- Upright outer wall of a small welded seat; the seat carries one of two posts under a torch rail.
- Datum: the middle of the seat, at the underside of the beam it stands on.
- It is welded to the beam's vertical edge, which is 28 mm high from the datum up.
- Behind it stand two cheeks, 8 mm thick, with outer faces 120 mm apart. On top lies a plate 120 mm wide whose underside is at 165 mm and whose edge overhangs the beam's edge by 10 mm.
- Downward load from the post: 0.95 kN.
- The beam, about 270 kg with its fittings, is lifted by an M12 eye in each seat: 1.4 kN per eye, 125 mm up.
- 30 a year.

The post's 0.95 kN on a wall of 120 x 10 mm is under 1 MPa, so standing load sets nothing. The lifting eye does: its thread has to sit in this wall. The wall's 10 mm fill the 10 mm by which the top plate overhangs, so all outer faces end flush for welding. Alone they would give M12 nearly six turns; with a pad behind the hole it has eleven.

The wall is a plain rectangle, 120 x 165 mm, laser-cut from S355. The pad is cut from S355 too and welded on all round; then both are tapped in one go, on the centre line at 125 mm. The wall starts at the beam's underside and so covers the full 28 mm edge for its welds. Width and height close the box with cheeks and top. After lifting, a short screw shuts the thread.

The eye stands out of an upright wall and is pulled across its thread, which a plain eye bolt must not be. It has to be a swivel eye rated for side pull, and that wants at least 12 mm of thread, 2 mm more than the wall has. Hence the pad: 40 x 40 x 10 mm, for 20 mm of thread. It is welded on before the seat is closed, and leaves 32 mm to each cheek and 20 mm to the top plate. Both eyes also sit about 145 mm outside the beam's centre of gravity, so on them alone it tips steeply. The beam's designer is therefore asked for two more lifting points on its sloping inner side, opposite the seats and at least 70 mm inside the centre of gravity: steel bushes with 20 mm of M12 thread, each good for the same 1.4 kN. They are to be welded in flush, because the centring bar slides close over that side. Until the beam has them, it must not be lifted by the seats' eyes.

The part in build123d (millimetres):

```python
"""Seat front. Its origin is midway along the seat, at the beam's underside; y = 0 is the wall's inner face, on the beam's edge, and -y points outward."""

import math
from build123d import *

CUT = Mode.SUBTRACT


def sin(a):
    return math.sin(math.radians(a))


def cos(a):
    return math.cos(math.radians(a))


SEAT_W = 120
SEAT_H = 165
SEAT_T = 10
SEAT_SCREW_Z = 125  # the screw shuts the thread for a lifting eye
EYE_PAD_W, EYE_PAD_T = 40, 10  # welded on behind the hole: a swivel eye wants more thread than the wall has


def across(axis, a):
    return {"x": Plane.YZ.offset(a), "y": Plane.XZ.offset(-a), "z": Plane.XY.offset(a)}[axis]


WAYS = {"x": (1, 0, 0), "y": (0, 1, 0), "z": (0, 0, 1), "-x": (-1, 0, 0), "-y": (0, -1, 0), "-z": (0, 0, -1)}


def facing(way, a, points, datum=Location()):
    """Places on the face at a, with their z along way."""
    return [datum * Plane(across(way[-1], a).from_local_coords(p), z_dir=WAYS[way]).location for p in points]


def outline(corners):
    """A sketch through corners (u, v) or (u, v, radius)."""
    points, spans = [Vector(c[:2]) for c in corners], []
    for k, (corner, p) in enumerate(zip(corners, points)):
        if len(corner) == 2:
            spans.append((p, None, p))
            continue
        a, b = (points[k - 1] - p).normalized(), (points[(k + 1) % len(points)] - p).normalized()
        half, r = a.get_angle(b) / 2, corner[2]
        reach = r * cos(half) / sin(half)
        spans.append((p + a * reach, p + (a + b).normalized() * (r / sin(half) - r), p + b * reach))
    with BuildSketch() as sketch:
        with BuildLine():
            for (start, middle, end), following in zip(spans, spans[1:] + spans[:1]):
                if middle is not None:
                    ThreePointArc(start, middle, end)
                if (following[0] - end).length > 1e-6:
                    Line(end, following[0])
        make_face()
    return sketch.sketch


def rect(u0, u1, v0, v1, r=0):
    return [(u, v, r) if r else (u, v) for u, v in ((u0, v0), (u1, v0), (u1, v1), (u0, v1))]


def prism(axis, a0, a1, *outlines, mode=Mode.ADD):
    """Sketches extruded along an axis."""
    faces = [across(axis, min(a0, a1)) * face for corners in outlines for face in outline(corners).faces()]
    extrude(faces, abs(a1 - a0), dir=WAYS[axis], mode=mode)


def boss(axis, a0, a1, d, points=((0, 0),), mode=Mode.ADD):
    with Locations(*facing(axis, (a0 + a1) / 2, points)):
        Cylinder(d / 2, abs(a1 - a0), mode=mode)


def holes(axis, a0, a1, d, points=((0, 0),)):
    boss(axis, a0, a1, d, points, CUT)


with BuildPart() as plate:
    prism("y", -SEAT_T, 0, rect(-SEAT_W / 2, SEAT_W / 2, 0, SEAT_H))
    prism("y", 0, EYE_PAD_T, rect(-EYE_PAD_W / 2, EYE_PAD_W / 2, SEAT_SCREW_Z - EYE_PAD_W / 2, SEAT_SCREW_Z + EYE_PAD_W / 2))
    holes("y", -SEAT_T, EYE_PAD_T, 12, [(0, SEAT_SCREW_Z)])  # M12, tapped through wall and pad together

result = plate.part
```
